Back half of a walking robot's round head; it holds the circuit board and joins the head to the frame.

- Datum: centre of the head, on the front hip axis; forward, left and up are positive.
- Side plates: seats for the head at 31 mm left and right, 20 mm across. Each has a hip locknut on the axis, which must not fall out inward, its end 34.9 mm from the middle. The nut sits in a hexagonal socket, at least 5.5 mm across flats and open at the seat; its M3 screw ends 33.1 mm from the middle. Each also has a 5.7 mm collar and a 2.8 mm screw hole, 8.2 mm behind the axis; the plate's inner face is at 35.2 mm.
- Board: 59 mm round, cut to 47 mm wide, 1.6 mm thick, front face 1 mm forward. Screws at (±18.5, 6). A slide switch sits at its top edge; the lever reaches out over the shell's rim, 2.3 mm in front of the board.
- Front dome: 65 mm across, meeting the shell 1 mm forward. Screws at (±14, −19).
- Self-tapping screws, all 9.5 mm long: 2.6 mm through the side plates, 2.2 mm through the board and the dome.
- Two 5.5 mm lead sleeves enter from behind at (±19.5, 17).
- Battery plugs, 7.3 × 5 mm, pass through at the bottom.
- The robot gets lifted by its head: 4 N.
- 20,000 a year.

Polypropylene suits a shell that gets handled: it gives instead of cracking, and self-tapping screws hold in it. The wall is 2.1 mm thick.

The head must fit between seats 62 mm apart, so the 65 mm bowl is cut flat on both sides and closed with round ears. Each ear has two studs. The one on the hip axis enters the plate and ends 0.2 mm short of the locknut, which shuts it in. The other, 5.6 mm across, sits in the plate's collar and takes a screw, so the hip's own screw never clamps the head. The studs point sideways and need two side cores.

Four posts rise from the bowl to the board's back, two for its own screws and two for those of the dome. A lip 2 mm high centres the dome. The lead sleeves press into funnelled sockets 0.3 mm tighter than they are, and an opening that narrows to 7.8 × 5.8 mm inside lets the battery plugs through.

The model, in CadQuery:

```python
"""Rear shell, about the centre of the head: x points left, y up and z forward."""

import math
import cadquery as cq

DRAFT, FINE_DRAFT = 1, 0.6
PLAY = 0.2
SOFT_GRIP = 0.3
PLATE_LEVEL = 36
WEB = 1.6
PLATE_IN = PLATE_LEVEL - WEB / 2
HUB_T = 5
THRUST_LEVEL = 42.6  # the faces that the legs run against
M3_HOLE = 3.2
M3_NUT = (3, 5.5, 2.4, 1.6)
KEY_L = (HUB_T - WEB) / 2
HIP_NUT_LEVEL = THRUST_LEVEL - KEY_L - 2
FRAME_PILOT = 2.1
HEAD_PILOT = 1.7
BASE_BOSS_D = 5.6
HEAD_R = 32.5
SEAM = 1
SHELL_T = 2.1
LIP_T = 0.9
LIP_H = 2
BAND_H, BAND_T, CROWN_LINE, DIMPLE, RELIEF = 2.5, 0.3, -25, (3.6, 24, 29), 0.4  # on the shell: its rim, the ring round its back, the oblong on its top
EAR_LEVEL, EAR_T, EAR_R = 31, 1.8, 10.5
EAR_BOSS_X, EAR_PILOT_D, EAR_PILOT_END = -8.2, 5.5, HIP_NUT_LEVEL - sum(M3_NUT[2:]) - PLAY
SOCKET_AT, SOCKET_D, SOCKET_BACK, SOCKET_DEPTH = (19.5, 17), 7.8, -30, 6
LEAD_HOLE_AT, LEAD_HOLE = (-3, -22), (8.4, 6.4)  # passes the battery plugs
BOARD_T = 1.6
BOARD_SCREWS, DOME_SCREWS = [(-18.5, 6), (18.5, 6)], [(-14, -19), (14, -19)]
HEAD_POST_D = 4.6
TUBE_D = 5.5
TUBE_BORE = 4.2
SIDES = -1, 1


def level(z):
    """A workplane at height z that faces forward."""
    return cq.Workplane("XY", origin=(0, 0, z))


def bowl(r):
    """The rear half of a ball about the centre of the head."""
    return cq.Workplane("XY").sphere(r, angle1=-90, angle2=0)


def ear_place(side, level=EAR_LEVEL):
    """A plane on the outside of the shell's ear; its x points forward."""
    return cq.Workplane(cq.Plane((side * level, 0, 0), (0, 0, 1), (side, 0, 0)))


inner, board_seat = HEAD_R - SHELL_T, SEAM - BOARD_T
screws = BOARD_SCREWS + DOME_SCREWS
sockets = [(side * SOCKET_AT[0], SOCKET_AT[1]) for side in SIDES]

# the drafted space between the ears
between_ears = (
    level(HEAD_R)
    .rect(2 * (EAR_LEVEL - EAR_T + HEAD_R * math.tan(math.radians(FINE_DRAFT))), 3 * HEAD_R)
    .extrude(-2 * HEAD_R, taper=FINE_DRAFT)
)
room = (
    bowl(inner)
    .union(level(0).circle(inner).extrude(SEAM + LIP_H, taper=-FINE_DRAFT))
    .intersect(between_ears)
)

posts = (
    level(-HEAD_R)
    .pushPoints(screws)
    .circle((HEAD_POST_D + 0.6) / 2)
    .extrude(board_seat + HEAD_R, taper=FINE_DRAFT)
)
for x, y in screws:
    web = (
        level(-25)
        .transformed(rotate=(0, 0, math.degrees(math.atan2(y, x))))
        .center(math.hypot(x, y) + 6, 0)
        .rect(12, 1.7)
        .extrude(board_seat - 4 + 25, taper=FINE_DRAFT)
    )
    posts = posts.union(web)
# backs the board behind the switch
posts = posts.union(
    level(-15).center(0, HEAD_R).rect(1.7, 8).extrude(board_seat + 15, taper=FINE_DRAFT)
)
posts = posts.intersect(bowl(HEAD_R - SHELL_T / 2))

dimple = (
    level(-HEAD_R)
    .center(0, (DIMPLE[1] + DIMPLE[2]) / 2)
    .slot2D(DIMPLE[2] - DIMPLE[1] + DIMPLE[0], DIMPLE[0], 90)
    .extrude(HEAD_R - 5, taper=FINE_DRAFT)
    .cut(bowl(HEAD_R - RELIEF))
)
crown = math.sqrt(HEAD_R ** 2 - CROWN_LINE ** 2) - RELIEF
crown_ring = (
    cq.Workplane("XZ")
    .polyline([
        (crown, CROWN_LINE),
        (crown + 2, CROWN_LINE),
        (crown + 2, CROWN_LINE - 2),
        (crown - 0.1, CROWN_LINE - 2),
    ])
    .close()
    .revolve(360, (0, 0, 0), (0, 1, 0))
)

shell = (
    bowl(HEAD_R)
    .cut(dimple)
    .cut(crown_ring)
    .union(level(SEAM - BAND_H).circle(HEAD_R + BAND_T).extrude(BAND_H))
    .union(level(SEAM).circle(inner + LIP_T).extrude(LIP_H, taper=FINE_DRAFT))
    .intersect(cq.Workplane("XY").box(2 * EAR_LEVEL, 3 * HEAD_R, 3 * HEAD_R))
    .union(
        level(SOCKET_BACK)
        .pushPoints(sockets)
        .circle(SOCKET_D / 2)
        .extrude(-10 - SOCKET_BACK, taper=-1.5 * DRAFT)
    )
    .cut(room)
)
for side in SIDES:
    shell = shell.union(ear_place(side).circle(EAR_R).extrude(-EAR_T - 1).cut(between_ears))
shell = shell.union(posts)

# a funnel, the seat that grips a lead sleeve, and the leads' way through the wall
floor = SOCKET_BACK + SOCKET_DEPTH
grip_r = (TUBE_D - SOFT_GRIP) / 2
shell = (
    shell
    .cut(level(floor).pushPoints(sockets).circle(grip_r).extrude(-2.6))
    .cut(
        level(floor - 2.6)
        .pushPoints(sockets)
        .circle(grip_r)
        .extrude(SOCKET_BACK - floor + 2.6, taper=-5 * DRAFT)
    )
    .cut(
        level(floor)
        .pushPoints(sockets)
        .circle((TUBE_BORE + 0.4) / 2)
        .extrude(-8 - floor, taper=1.5 * DRAFT)
    )
)

# each ear has a pilot, which also shuts the hip's locknut in, and a boss for its own screw
for side in SIDES:
    for x, d, end, bore in (
        (0, EAR_PILOT_D, EAR_PILOT_END, M3_HOLE),
        (EAR_BOSS_X, BASE_BOSS_D, PLATE_IN, FRAME_PILOT),
    ):
        shell = shell.union(
            ear_place(side, EAR_LEVEL - 1)
            .center(x, 0)
            .circle(d / 2)
            .extrude(end - EAR_LEVEL + 1, taper=FINE_DRAFT)
        ).cut(
            ear_place(side, end)
            .center(x, 0)
            .circle(bore / 2)
            .extrude(EAR_LEVEL - EAR_T - 1 - end)
        )

lead_hole = (
    cq.Workplane("XY", origin=(*LEAD_HOLE_AT, -HEAD_R))
    .placeSketch(cq.Sketch().rect(*LEAD_HOLE).vertices().fillet(1))
    .extrude(HEAD_R - 10, taper=DRAFT)
)
head_pilots = (
    level(board_seat)
    .pushPoints(screws)
    .circle((HEAD_PILOT + 0.1) / 2)
    .extrude(-9, taper=FINE_DRAFT)
)
result = shell.cut(lead_hole).cut(head_pilots)
```
